Each end of a folding grooming table stands on one of these. It carries two uprights, 103 mm either side of the middle, whose ends are coped to sit on a 25 mm round bar with its axis 342 mm above the floor. Basket hooks snap over the same bar 83 mm either side of the middle. Rubber feet, bored for 25 mm round legs, stand 454 mm apart on the floor and hold the leg ends about 7 mm above it. The design load is 785 N down through one upright. When folded, it must lie within a top 600 mm wide. Floors are wet; 40,000 are needed a year.

The neighbours fix a 25 mm round bar and legs, so one bent tube can be crossbar and both legs, with no joints at the corners. The wall is what remains to be settled.

With 785 N on one upright and feet 454 mm apart, the crossbar sees 785 x 330 x 124 / 454 = 71 N m. A 1 mm wall gives a section modulus of 435 mm³ and a stress of 163 MPa. Mild steel S235 takes that, and still welds well at this wall.

Two mandrel bends in one plane, with a 75 mm centre-line radius, keep the thin wall from wrinkling. They start 145 mm from the middle, so the uprights, whose outer sides are at 115.5 mm, are welded to straight tube with room for the torch. The legs splay by 1.5° toward the feet. The tube is powder coated after welding.

CAD program (OpenSCAD, mm):

```openscad
// Bow.

$fn = 192;

TUBE_D = 25;
TUBE_WALL = 1;
FOOT_Y = 227;
BOW_Z = 342;
BOW_R = 75;
SPLAY = 1.5;
FOOT_BASE_D = 31;
FOOT_R = 3;
FOOT_FLOOR = 4;
SOLE_T = 2.5;
TIP_Y = FOOT_Y - (FOOT_FLOOR + SOLE_T) * sin(SPLAY);
TIP_Z = (FOOT_BASE_D / 2 - FOOT_R) * sin(SPLAY) + (FOOT_FLOOR + SOLE_T) * cos(SPLAY);
SHOULDER_Y = TIP_Y - (BOW_Z - TIP_Z) * tan(SPLAY);

// Distance from each shoulder corner to the ends of its bend
BEND = BOW_R * tan((90 - SPLAY) / 2);

LEG = (BOW_Z - TIP_Z) / cos(SPLAY) - BEND;
EPS = 0.01;

// Leg and bend on the +y side; extra lengthens the leg past its tip
module side(d, extra) {
    translate([0, TIP_Y, TIP_Z])
        rotate([SPLAY, 0, 0])
            translate([0, 0, -extra])
                cylinder(d = d, h = LEG + extra + EPS);

    translate([0, SHOULDER_Y - BEND, BOW_Z - BOW_R])
        rotate([90, 0, 90])
            rotate([0, 0, SPLAY])
                rotate_extrude(angle = 90 - SPLAY)
                    translate([BOW_R, 0])
                        circle(d = d);
}

// Solid rod along the whole bow
module rod(d, extra = 0) {
    side(d, extra);
    mirror([0, 1, 0])
        side(d, extra);

    translate([0, 0, BOW_Z])
        rotate([90, 0, 0])
            cylinder(d = d, h = 2 * (SHOULDER_Y - BEND + EPS), center = true);
}

difference() {
    rod(TUBE_D);
    rod(TUBE_D - 2 * TUBE_WALL, extra = 1);
}
```
